Live 66.6 V rings, fuses and sockets sit on a round disc, 204 mm across, in the middle of a drone. They need a cover against fingers, tools and spray. It also carries a circuit board.

Heights are from the disc's top.

- The tallest parts are eight sockets, 22 mm wide and 17 mm high, at 22.5° and every 45°. They reach the disc's edge, where plugs go in.
- Two 10 mm leads and their lugs leave side by side on each diagonal, within 28 mm of width.
- Small leads enter at 0° and 180°, within 15 mm of width and 11 mm of height.
- The board's underside is at 23, with solder tails up to 2.5 mm long. Its M3 screws pass down through the disc at radius 60, at 0° and every 90°, where 10 mm rounds are free.

We build 50 a year, and the wiring may still change.

With 50 a year and wiring that may change, a mould would not pay. The cover is printed in PA12 powder, which insulates, is tough and needs no tool.

It is a shallow lid, 204 mm across like the disc, with 2 mm walls. The roof's underside is at 18 mm, 1 mm above the sockets.

The skirt is notched only where something passes: eight times 23 mm for the sockets, four times 31 × 16 mm for the pack leads, which reach up to 15 mm, and twice 18 × 12 mm for the small ones. Ribs about 13 mm wide remain between the large notches.

Left open, the six lead notches would miss the need. Two 10 mm leads fill only 20 mm of a 31 mm notch, and the small leads leave most of their 18 × 12 mm open: a fingertip or spray would get in, and a screwdriver could lie across both rings and short the packs. So a flap of 3 mm insulating EPDM sheet is glued over each of these notches, on the outside of the skirt: four of 41 × 23 mm and two of 28 × 20 mm. They overlap the skirt by 5 mm at each side and by at least 4 mm above the notch, and hang 3 mm below the disc's top, so that the disc's edge keeps them from being pushed in. Each lead has a hole of its own size, punched where the lead lies, and a slit from there down to the flap's edge; a plain slit would gape below the lead. A tool forced at a slit could still part it, so the packs are unplugged before any work near the disc.

Four 8 mm posts run from the disc through the roof to 23 mm. They carry the board 3 mm above the roof, clear of its solder tails. Their 3.4 mm holes take the M3 screws, so the same four screws hold board and cover, and the posts take the squeeze.

CAD program (CadQuery, mm):

```python
"""Bus cover."""

import math
import cadquery as cq

ARMS, FIRST_ARM = 8, -67.5
ARM_PITCH = 360 / ARMS
TRAY_ANGLES = (-45, 45, 135, 225)
CLEAR = {3: 3.4, 4: 4.5, 5: 5.5, 6: 6.6, 8: 9}
BUS_DISC_R = 102
ARM_PLUG = (26, 22, 15)
LID_Z, LID_WALL, LID_PLAY, POST_D, POST_H, PACK_NOTCH, CONVERTER_NOTCH = 18, 2, 0.5, 8, 23, (31, 16), (18, 12)
BOARD_HOLE_R = 60


def polar(r, angle):
    return (r * math.cos(math.radians(angle)), r * math.sin(math.radians(angle)))


ARM_ANGLES = [FIRST_ARM + k * ARM_PITCH for k in range(ARMS)]
BOARD_HOLES = [polar(BOARD_HOLE_R, 90 * k) for k in range(4)]

# Covers the busbars and fuses against fingers, tools and spray, and carries the signal board on four posts.
# Rubber flaps, glued to the outside of the skirt, close the six lead notches round their leads.
notches = [(ARM_ANGLES, ARM_PLUG[1] + 2 * LID_PLAY, LID_Z), (TRAY_ANGLES, *PACK_NOTCH), ((0, 180), *CONVERTER_NOTCH)]
inner = BUS_DISC_R - LID_WALL
cover = (
    cq.Workplane("XY")
    .circle(BUS_DISC_R)
    .extrude(LID_Z + LID_WALL)
    .cut(cq.Workplane("XY").circle(inner).extrude(LID_Z))
)
for angles, width, height in notches:
    notch = cq.Workplane("XY").box(4 * LID_WALL, width, height, centered=(True, True, False)).translate((inner, 0, 0))
    for a in angles:
        cover = cover.cut(notch.rotate((0, 0, 0), (0, 0, 1), a))

posts = cq.Workplane("XY").pushPoints(BOARD_HOLES).circle(POST_D / 2).extrude(POST_H)
post_holes = cq.Workplane("XY").pushPoints(BOARD_HOLES).circle(CLEAR[3] / 2).extrude(POST_H)
cover = cover.union(posts).cut(post_holes)

result = cover
```
